A 14.7 kg battery drops into a drone from above, between two box beams. Design the piece on each beam that guides the pack, carries it and holds it down, and that a thumb can release.

Datum in mm: the beam's upper inner edge, at the pack's middle. The beam is 38.1 wide and 57.15 high, with two 2.8 mm pilot holes in its top, 29 from the inner face and 45 either side of the middle.

The pack's side stands 14 from the beam. A ledge on it, 112 long, comes to 3.2 from the beam's face; its underside is 9.4 above the datum and its top 61.3. Below the ledge the pack has two upright slots, 3.6 wide, at ±40, reaching 18.3 from the beam's face.

Landings reach 3 g. Dust, sun and washing. 20,000 a year.

One moulding can do all three jobs if the plastic is both stiff and springy, so I use nylon with 30% glass.

Two upright ribs, 3.2 mm thick and reaching 18 mm from the beam, enter the pack's slots and place it fore and aft. The ledge rests on their top edges. At 3 g each rib carries 14.7 x 9.81 x 3 / 4 = 108 N, on about 45 mm²: 2.4 MPa.

Between them a tab, 32 mm wide and 2.7 mm thick, rises past the ledge. Its four small hooks overlap the ledge by 4 mm and slope on top, so the pack pushes them aside as it drops. Over 52 mm of free length that bends the tab to 1.5 x 2.7 x 4 / 52² = 0.6% strain. The tab runs on above the hooks for the thumb.

A flange lies over the beam and takes two tapping screws.

The part in FreeCAD (millimetres):

```python
"""Battery guide. Lies over a side beam: x from the beam's inner face, y from the battery's middle, z up, with the beam's top at 728.575."""

import math
import FreeCAD as App
import Part
from FreeCAD import Vector

ARM_Z = 700
WALL_R = 1.2
RIB_R = 0.8
BEAM_X = 190
BEAM_W = 38.1
BEAM_H = 57.15
BEAM_BOLT_X = 200
BATTERY_Y, BATTERY_SEAT, BATTERY_CATCH, GUIDE_RIBS = 126, 738, 790, (-40, 40)


def tan(angle):
    return math.tan(math.radians(angle))


def rect(y0, y1, z0, z1):
    return [(y0, z0, 0), (y1, z0, 0), (y1, z1, 0), (y0, z1, 0)]


def both_sides(half):
    """An outline from its half, mirrored in y."""
    return half + [(-y, z, r) for y, z, r in reversed(half)]


def outline(corners, x, inset=0):
    """A closed wire at x through square corners (y, z, radius), counterclockwise, moved inward by inset."""
    points = [Vector(x, y, z) for y, z, r in corners]
    turns = []
    for k, corner in enumerate(corners):
        before = (points[k] - points[k - 1]).normalize()
        after = (points[(k + 1) % len(points)] - points[k]).normalize()
        p = points[k] + Vector(1, 0, 0).cross(before + after) * inset
        if not corner[2]:
            turns.append((p,))
            continue
        r = corner[2] - inset * math.copysign(1, before.cross(after).x)
        turns.append((p - before * r, p + (after - before) * (r * (1 - math.sqrt(0.5))), p + after * r))
    edges = []
    for turn, following in zip(turns, turns[1:] + turns[:1]):
        if len(turn) == 3:
            edges.append(Part.Arc(*turn).toShape())
        edges.append(Part.LineSegment(turn[-1], following[0]).toShape())
    return Part.Wire(edges)


def pad(corners, x0, x1, draft):
    """Extrudes an outline from x0 to x1; it narrows by the draft on the way."""
    return Part.makeLoft([outline(corners, x0), outline(corners, x1, abs(x1 - x0) * tan(draft))], True, True)


def edges_at(shape, x, y0, y1, z0, z1):
    """The edges that lie flat at that x, with their middles between those y and z."""
    return [
        e for e in shape.Edges
        if all(abs(p.x - x) < 1e-3 for p in [e.CenterOfMass] + [v.Point for v in e.Vertexes])
        and y0 <= e.CenterOfMass.y <= y1
        and z0 <= e.CenterOfMass.z <= z1
    ]


GUIDE_SCREWS = [(BEAM_BOLT_X, BATTERY_Y + y) for y in (-45, 45)]
GUIDE_X = BEAM_X - BEAM_W / 2
GUIDE_RIB, GUIDE_BARB = 18, 7.2

top = ARM_Z + BEAM_H / 2
guide = pad(both_sides([(58, 674, 4), (58, BATTERY_SEAT, 3), (16, BATTERY_SEAT, 3), (16, BATTERY_CATCH + 26, 6)]), 0, -2.7, 1)
guide = guide.fuse(pad(rect(-56, 56, top, top + 3.25), 0, 38, 0.55))
guide = guide.makeFillet(WALL_R, edges_at(guide, 0, -57, 57, top - 1, top + 4))
for y in GUIDE_RIBS:
    guide = guide.fuse(pad(rect(y - 1.6, y + 1.6, 678, BATTERY_SEAT), -2, -GUIDE_RIB, 0.6))
    guide = guide.makeFillet(RIB_R, edges_at(guide, -2.7, y - 2, y + 2, 680, top))
for y in (-12, -4, 4, 12):  # a ribbed catch with its lead-in; the two thumbs press both tabs outward as the hands lift the pack
    sections = [
        outline(rect(y - half, y + half, BATTERY_CATCH, BATTERY_CATCH + high), x)
        for x, half, high in ((-2, 1.6, 17), (-GUIDE_BARB, 1.5, 2))
    ]
    guide = guide.fuse(Part.makeLoft(sections, True, False))
for x, y in GUIDE_SCREWS:
    guide = guide.cut(Part.makeCylinder(3.8 / 2, 6, Vector(x - GUIDE_X, y - BATTERY_Y, top + 4), Vector(0, 0, -1)))

result = guide
Part.show(result)
```
